The motor in a prosthetic thumb turns a worm, and the worm climbs round a fixed toothed piece to close the thumb. Design the toothed piece. Datum: the thumb's hinge axis; x toward the tip of the shut thumb, z toward its pad.

- Worm: one start, right hand, module 0.6, 7 mm pitch diameter, axis 12.5 mm from the hinge. It lies at −z when the thumb is shut and moves 60° toward −x as it opens.
- Ratio 30:1.
- Held in a slot 5.1 mm wide by the 3 mm hinge pin and a 2.02 mm dowel at (−6.1, 1.5). The slot's floor is 9.9 mm behind the hinge.
- Load: 49 N on the thumb, 73 mm out, is held by the teeth alone, with no clutch.
- Little free play, greased, unsealed.
- 150 a year.

A ratio of 30:1 on a single-start worm means a 30-tooth wheel, 18 mm in pitch diameter. The thumb swings only 60°, so a sector of 129° is enough, and the rest is cut away down to the hinge and the dowel.

The load is 49 × 73 / 9 = 397 N. On one tooth 5 mm wide I estimate about 370 MPa at the root. The teeth are helical at 4.9° to match the worm and have no throat, so they can be hobbed and then hardened. The price is contact almost at a point, which is why I use 16MnCr5, case-hardened to 58 HRC. The case is 0.18 mm deep and leaves a tough core in a tooth 0.9 mm thick.

Both holes stay soft, and the dowel's is reamed in line with the slotted block. The dowel takes 570 N. The faces are ground to fit the slot.

CAD program (FreeCAD, mm):

```python
"""Worm sector. A helical gear without a throat, so its teeth are hardened like the worm's."""

import math
import FreeCAD as App
import Part
from FreeCAD import Vector

THUMB_POSE = 11
DOWEL_HOLE = 2
MODULE, WHEEL_TEETH, WHEEL_W, WORM_D, BACKLASH = 0.6, 30, 5, 7, 0.04
WHEEL_R = MODULE * WHEEL_TEETH / 2
WORM_LEAD = math.pi * MODULE
HELIX = math.degrees(math.atan(MODULE / WORM_D))
SECTOR_ARC, SECTOR_PIN, THUMB_PIN, HUB_R = (-22, 107), (-6.1, 1.5), 3, 3.6


def polar(r, angle, y=0):
    return Vector(r * math.cos(math.radians(angle)), y, r * math.sin(math.radians(angle)))


def slab(face, width):
    """A side view (x, z) drawn out across y."""
    return face.translated(Vector(0, -width / 2, 0)).extrude(Vector(0, width, 0))


def pin_hole(x, z, d):
    return Part.makeCylinder(d / 2, 40, Vector(x, -20, z), Vector(0, 1, 0))


def sector_outline():
    """x and z round the hinge; the rim's angles count from -z toward -x, as the thumb opens."""
    tip, (a, b) = WHEEL_R + MODULE, (270 - angle for angle in SECTOR_ARC)
    rim = Part.Arc(polar(tip, a), polar(tip, (a + b) / 2), polar(tip, b)).toShape()
    sides = Part.makePolygon([
        polar(tip, b),
        Vector(SECTOR_PIN[0] - 0.5, 0, SECTOR_PIN[1] + 2.2),
        Vector(0, 0, HUB_R - 0.2),
        Vector(HUB_R - 0.2, 0, 1.5),
        polar(tip, a),
    ])
    return Part.Face(Part.Wire([rim] + sides.Edges))


def tooth_gap(angle, y):
    """One gap between involute flanks of 20 degrees, centred on that angle."""
    base = WHEEL_R * math.cos(math.radians(20))
    involute = lambda r: math.degrees(math.tan(math.acos(base / r)) - math.acos(base / r))
    half = lambda r: math.degrees((WORM_LEAD + BACKLASH) / 4 / WHEEL_R + BACKLASH / 4 / WHEEL_R) + involute(max(r, base)) - involute(WHEEL_R)
    radii = (WHEEL_R - 1.25 * MODULE, WHEEL_R, WHEEL_R + 1.4 * MODULE)
    left, right = ([polar(r, angle + way * half(r), y) for r in radii] for way in (1, -1))
    return Part.Wire([
        Part.Arc(*right).toShape(),
        Part.LineSegment(right[2], left[2]).toShape(),
        Part.Arc(*left[::-1]).toShape(),
        Part.LineSegment(left[0], right[0]).toShape(),
    ])


reach = WHEEL_W / 2 + 0.2
twist, step = math.degrees(reach * math.tan(math.radians(HELIX)) / WHEEL_R), 360 / WHEEL_TEETH
sector = slab(sector_outline(), WHEEL_W)
for k in range(-3, 9):
    angle = 270 - THUMB_POSE - k * step
    gap = Part.makeLoft([tooth_gap(angle + way * twist, -way * reach) for way in (-1, 1)], True, True)
    sector = sector.cut(gap)
for hole in (pin_hole(0, 0, THUMB_PIN), pin_hole(*SECTOR_PIN, DOWEL_HOLE)):
    sector = sector.cut(hole)

result = sector
Part.show(result)
```
